In a compact worm drive, this piece carries the gear motor and also holds the worm's bearing in its seat. The datum is the worm's axis.

- Housing side: four M3 threads at ±11 mm across and ±15.7 mm up, 9 mm deep. A sleeve, 30 mm outside and 24 mm inside, stands 0.4 mm proud of the housing and must be pressed home.
- Motor side: a 32 mm round gearbox with a centring boss 16 mm across and 2 mm long, and four M3 threads, 5.5 mm deep, on a 26 mm circle at 45°. Its face hides them from behind.
- A 15 mm coupling turns on the axis and ends 2.4 mm short of the motor's face.
- Loads: 2.4 kN of worm thrust through the sleeve; 6 N m of motor torque.
- Room: 35 mm across, 50 mm up.
- The drives need 200 a year.

Two sets of screws must pass each other. The motor's go in first, from the housing side, and are countersunk so that they don't stand in the sleeve's way. The housing's go in last from the motor side, 19.2 mm from the axis, where their 5.5 mm heads clear the gearbox by 0.4 mm.

The plate is 34 × 38 mm. A 16.1 mm bore centres the boss and lets the coupling turn with about 0.5 mm around it.

The plate rests on the sleeve alone, so its screws bend it as they are tightened, before any thrust does. At 0.8 N m each M3 screw pulls about 1.3 kN, and the four press the sleeve home with 5.3 kN, well over the thrust. Thrust adds at most its own 2.4 kN, which makes 7.7 kN. Half of that, 3.9 kN, acts over about 7 mm. Across the bore, 8 mm of aluminium has 191 mm³, so the stress is at most about 140 MPa; 6061-T6 yields at 240. Each screw then takes at most 1.9 kN, or 385 MPa; stainless A2-70 yields at 450.

Laser-cutting gives the outline; one jig then serves for drilling, reaming and countersinking.

The part in build123d (millimetres):

```python
"""Motor plate."""

from build123d import *

CLEAR = {2.5: 2.7, 3: 3.4, 4: 4.5, 5: 5.5, 6: 6.6, 8: 9, 10: 11}
WORM_Y = 40
CARRIER_TOP = 57
MOTOR_BOSS = 16
MOTOR_PCD = 26
PLATE_T, PLATE_W, PLATE_H = 8, 2 * (CARRIER_TOP - WORM_Y), 38
PLATE_SCREWS = [(a * 11, b * 15.7) for a in (-1, 1) for b in (-1, 1)]
MOTOR_SCREWS = [(a * MOTOR_PCD / 8 ** 0.5, b * MOTOR_PCD / 8 ** 0.5) for a in (-1, 1) for b in (-1, 1)]


def at(origin, z=(0, 0, 1), x=None):
    """A place, by where the piece's origin, z axis and x axis lie."""
    return Plane(origin, x_dir=x, z_dir=z).location


with BuildPart() as plate:
    with BuildSketch():
        RectangleRounded(PLATE_W, PLATE_H, 3)
        Circle(MOTOR_BOSS / 2 + 0.05, mode=Mode.SUBTRACT)
        with Locations(*PLATE_SCREWS):
            Circle(CLEAR[3] / 2, mode=Mode.SUBTRACT)
    extrude(amount=PLATE_T)
    with Locations(*[at((x, y, 0), (0, 0, -1)) for x, y in MOTOR_SCREWS]):
        CounterSinkHole(CLEAR[3] / 2, 3.5, counter_sink_angle=90)

result = plate.part
```
